- Part: the front ring of a backward-curved fan wheel. It closes the blades on the inlet side and leads air in from a fixed bell mouth.
- Datum: the plane of the blades' top edges, on the wheel's axis.
- Blades: eleven, evenly spaced, of 1 mm aluminium, reaching out to 325 mm diameter. Each has one lug centred at 150 mm radius, 17° off the tangent with its outer end trailing. The lug is 8 mm wide at its root, tapers to 4 mm and stands 2.6 mm tall.
- Bell mouth: 262 mm outside diameter. Its end lies 14 mm above the datum, and it starts to curve outward at 15.5 mm. The ring must overlap it without touching, at least 2 mm clear, and leak little.
- The finished wheel goes in through a 350 mm hole.
- Speed: up to 1,600 rpm, clockwise seen from the inlet, without a break, in room air at 0 to 40 °C.
- Quantity: 2,000 a year.

The ring has to turn the air from the mouth into the blades and keep the leak back to the inlet small. A round flare does both. I make it from 1 mm 5052-H32 aluminium: a laser-cut ring whose eye is flared in a press, then pierced and trimmed.

The eye is 267 mm inside, 2.5 mm clear of the mouth all round. That gap is π × 264.5 × 2.5 = 2,080 mm², about 4% of the area inside the eye. The neck rises 17 mm above the blades' top edges and so overlaps the mouth by 3 mm. At its edge the clearance is 2.3 mm, because the bell already curves there. A bend of 10 mm radius at mid-thickness leads the air outward.

The flat ring runs out to 340 mm, which leaves 5 mm a side in the hole. Its eleven slots are 1.2 x 8.8 mm, so the tapered lugs find them easily and are then staked over.

The rim moves at 28.5 m/s. Hoop stress is about 2,680 × 28.5² = 2.2 MPa, so speed doesn't govern the thickness.

The model, in OpenSCAD:

```openscad
// Impeller shroud. z = 0 lies 4 above the blades' top edges, toward the inlet.

$fn = 360;

T = 1;  // sheet of the ring, the blades and the mouth
MOUTH_R = 130;
WHEEL_R = 170;
WHEEL_Z = -38;  // face of the back plate
BLADE_H = 34;
BLADES = 11;
EYE_R = MOUTH_R + T + 2.5;  // 2.5 clear of the mouth
EYE_Z = 13;  // 3 of overlap with the mouth
EYE_ROUND = 10;
BLADE_R = 140;
BLADE_OFF = 45;
BLADE_TURN = 82;
LUG_W = 8;
LUG_PLAY = 0.2;
TOP_LUG = 12;
eps = 0.01;

function arc(centre, r, from, to, steps = 32) =
    [for (i = [0 : steps])
        let (a = from + (to - from) * i / steps)
        centre + r * [cos(a), sin(a)]];

module lug_slots(angle) {
    for (k = [0 : BLADES - 1])
        rotate(k * 360 / BLADES)
            translate([-BLADE_OFF, 0])
                rotate(BLADE_TURN + angle)
                    translate([BLADE_R, 0])
                        square([T + LUG_PLAY, LUG_W + 4 * LUG_PLAY], center = true);
}

module shroud_section(rim = WHEEL_R) {
    z = WHEEL_Z + BLADE_H;
    centre = [EYE_R + T / 2 + EYE_ROUND, z + T / 2 + EYE_ROUND];
    polygon(concat(
        [[rim, z]],
        arc(centre, EYE_ROUND + T / 2, 270, 180),
        [[EYE_R, EYE_Z], [EYE_R + T, EYE_Z]],
        arc(centre, EYE_ROUND - T / 2, 180, 270),
        [[rim, z + T]]
    ));
}

module shroud() {
    difference() {
        rotate_extrude()
            shroud_section();
        translate([0, 0, WHEEL_Z + BLADE_H - eps])
            linear_extrude(T + 2 * eps)
                lug_slots(TOP_LUG);
    }
}

shroud();
```
